A truck transmission's spur gear, module 3 and 20 degrees, drives this wheel whenever the engine runs; their pitch lines meet 43.5 mm from the wheel's axis. The wheel passes up to 200 N m to a hollow pinion, on which it sits for good. The pinion offers a 47 mm spigot, 17 mm long, behind a 48 mm shoulder. From that shoulder, the pinion's own 61.9 mm teeth end 6 mm in front, and a housing wall stands 20.5 mm behind. A fixed 23 mm shaft passes 59.0 mm from the axis. The wheel runs in hot transmission oil, and 4,000 are needed a year.

The pitch radius of 43.5 mm at module 3 means 29 teeth, with tips at 93 mm. They pass the neighbouring shaft with 1 mm to spare. The tooth force is 200 N m / 43.5 mm = 4.6 kN. Over the spigot's full 17 mm, with a form factor of 0.36, the root sees 4,600 / (17 x 3 x 0.36) = 250 MPa, which calls for a carburised tooth. I choose 16MnCr5, forged and turned.

With only 6 mm to the pinion's teeth, the hob that cuts those would run into the wheel if both were one piece. The wheel is therefore hobbed alone, set on the spigot against the shoulder, beam-welded flush and carburised together with the pinion. Its plain 47 mm bore leaves 16 mm of solid rim under the teeth, so the web needs no shaping. Teeth are thinned by 0.1 mm for backlash, and tips are chamfered 0.8 mm at both faces.

The part in FreeCAD (millimetres):

```python
"""Input wheel.

The axis is z. The pinion's shoulder lies at z = 11.5, and the pinion's teeth are on its -z side.
"""

from math import acos, cos, pi, radians, sin, sqrt, tan

import FreeCAD as App
import Part
from FreeCAD import Vector

MODULE, BACKLASH = 3, 0.1  # backlash is taken off the thickness of each tooth
WHEEL_TEETH = 29
WHEEL_Z = (11.5, 28.5)
CLUSTER_SPIGOT = 47


def polar(r, angle):
    return Vector(r * cos(angle), r * sin(angle), 0)


def tip_d(count, module=MODULE):
    return module * (count + 2)


def toothed(module, count, root, tip, thin, span, pressure=20, blend=0):
    """A prism with involute teeth; the first tooth lies on +x."""
    pitch, angle = module * count / 2, radians(pressure)
    base = pitch * cos(angle)

    def involute(a):
        return tan(a) - a

    def flare(r):
        return (blend - sqrt(abs(blend**2 - max(root + blend - r, 0) ** 2))) / r

    def half(r):
        return pi / 2 / count - thin / 2 / pitch + involute(angle) - involute(acos(min(base / r, 1))) + flare(r)

    def spline(points):
        curve = Part.BSplineCurve()
        curve.interpolate(points)
        return curve.toShape()

    radii = [root + (tip - root) * (k / 9) ** (2 if blend else 1) for k in range(10)]
    profile = []
    for n in range(count):
        middle, following = 2 * pi * n / count, 2 * pi * (n + 1) / count
        rising = [polar(r, middle - half(r)) for r in radii]
        falling = [polar(r, middle + half(r)) for r in radii[::-1]]
        profile += [
            spline(rising),
            Part.Arc(rising[-1], polar(tip, middle), falling[0]).toShape(),
            spline(falling),
            Part.Arc(falling[-1], polar(root, middle + pi / count), polar(root, following - half(root))).toShape(),
        ]
    face = Part.Face(Part.Wire(profile)).translated(Vector(0, 0, span[0]))
    return face.extrude(Vector(0, 0, span[1] - span[0]))


tip = tip_d(WHEEL_TEETH) / 2
bore = CLUSTER_SPIGOT / 2
bottom = Vector(0, 0, WHEEL_Z[0])
width = WHEEL_Z[1] - WHEEL_Z[0]

blank = Part.makeCylinder(tip, width, bottom)
blank = blank.makeChamfer(0.8, [e for e in blank.Edges if isinstance(e.Curve, Part.Circle)])
blank = blank.cut(Part.makeCylinder(bore, width, bottom))
blank = blank.cut(Part.makeCone(bore + 0.3, bore, 0.3, bottom))
# the seam of the round faces lies in a gap between teeth
blank = blank.rotated(Vector(0, 0, 0), Vector(0, 0, 1), 180 / WHEEL_TEETH)

teeth = toothed(MODULE, WHEEL_TEETH, tip - 2.25 * MODULE, tip + 0.2, BACKLASH, WHEEL_Z, blend=0.35 * MODULE)

result = blank.common(teeth)
Part.show(result)
```
